Under a drone's hub hangs a tray with the battery and a camera. Its upper face must lie 88 mm below the hub's lower plate. Design what holds it there, at four points on a rectangle of 64 x 90 mm.

Both the plate and the tray are 2 mm thick and have a 2.7 mm hole at each point. They are fixed with M2.5 x 6 button-head screws, from above through the plate and from below through the tray. In a hard climb battery and camera pull down with 22 N in all; allow the same sideways for a rough landing. The tray is taken off now and then. 1,200 a year.

A plain round post does this: 6061 bar, 5 mm in diameter, turned and faced to 88 mm, so its length alone sets the tray's height.

Each end is tapped M2.5, 4.8 mm deep, in a hole drilled to 5.6 mm. The 6 mm screws reach 4 mm past the 2 mm plates and do not bottom. A wall of 1.25 mm remains round the thread.

Pulling down, each post carries only 5.5 N. Sideways load decides: with both ends held square, 5.5 N bends a post by 5.5 x 88 / 2 = 242 N mm. The threaded end has a section modulus of 11.5 mm³, so the stress is 21 MPa, low for this alloy. The ends are alike and get a 0.2 mm chamfer, so the post goes in either way up.

The part in build123d (millimetres):

```python
"""Tray post."""

import math
from build123d import *

M25 = 2.5
M25_CORE = 2.05
TAP_DEPTH, TAP_DRILL_DEPTH = 4.8, 5.6  # blind M2.5 holes
DRILL_POINT = 140
POST_D = 5
POST_L = 88
BASE = (Align.CENTER, Align.CENTER, Align.MIN)


def drilled_hole(d, depth, chamfer_d=None, thread=None):
    """A blind hole down from z = 0 that ends in the drill's point; thread is (diameter, depth)."""
    mouth = thread[0] if thread else d
    points = [(0, 0), (chamfer_d / 2, 0), (mouth / 2, (mouth - chamfer_d) / 2)] if chamfer_d else [(0, 0), (mouth / 2, 0)]
    if thread:
        points += [(mouth / 2, -thread[1]), (d / 2, -thread[1])]
    points += [(d / 2, -depth), (0, -depth - d / 2 / math.tan(math.radians(DRILL_POINT / 2)))]
    with BuildPart() as hole:
        with BuildSketch(Plane.XZ):
            Polygon(*points, align=None)
        revolve()
    return hole.part


def tapped_hole():
    return drilled_hole(M25_CORE, TAP_DRILL_DEPTH, thread=(M25, TAP_DEPTH))


hole = tapped_hole()
with BuildPart() as post:
    Cylinder(POST_D / 2, POST_L, align=BASE)
    chamfer(post.edges().filter_by(GeomType.CIRCLE), 0.2)
    with Locations(Pos(0, 0, POST_L), Rot(180, 0, 0)):
        add(hole, mode=Mode.SUBTRACT)

result = post.part
```
